- Makes the tail of an orange windsock show up in a searchlight, from any side.
- Datum: the plane of the sock's mouth; distances run towards the tail.
- The sock is a cone of 0.5 mm polyester cloth. Its inside radius falls evenly from 122 mm at 70 mm to 98 mm at 900 mm.
- The band's front edge lies at 702 mm, in step with two others further forward.
- At least 100 cm² of it must be visible from one side.
- The sock must still fill and swing in light air, and it flaps for hours in salt spray and sun.
- One per sock, 100 a year.

Seen from the side, the sock is about 207 mm across here, so 100 cm² needs a band at least 49 mm wide. I make it 56 mm, which shows 116 cm².

It is reflective tape, 0.5 mm thick, thin enough to flex with the cloth and light enough for the tail to lift. It goes right round, so it shows whichever way the sock swings.

The taper matters. The band's inside radius is 104.2 mm at the front and 102.6 mm at the rear, so the two edges differ by about 10 mm in length. A straight strip would pucker along its rear edge. I cut it flat as a slightly curved sector that closes to the sock's own cone. It is sewn on while the sock is still flat.

The part in CadQuery (millimetres):

```python
"""Tail band. z = 0 is its front edge, 702 mm from the sock's mouth; +z runs towards the tail."""

import math
import cadquery as cq

SOCK_ROWS = [(70, 122), (900, 98)]
CLOTH_T = 0.5
BAND_W, BAND_FIRST, BAND_PITCH = 56, 122, 290
BAND_Z = [BAND_FIRST + k * BAND_PITCH for k in range(3)]


def turned(points):
    """A solid of revolution about z from (radius, z) corners."""
    return cq.Workplane("XZ").polyline(points).close().revolve(360, (0, 0), (0, 1))


def sock_radius(z):
    (z0, r0), (z1, r1) = SOCK_ROWS
    return r0 + (r1 - r0) * (z - z0) / (z1 - z0)


def band_rows(k):
    return [(z, sock_radius(BAND_Z[k] + z) + CLOTH_T) for z in (0, BAND_W)]


rows = band_rows(2)

(z0, r0), (z1, r1) = rows
thick = CLOTH_T * math.hypot(1, (r1 - r0) / (z1 - z0))

result = turned([(r0, z0), (r1, z1), (r1 + thick, z1), (r0 + thick, z0)])
```
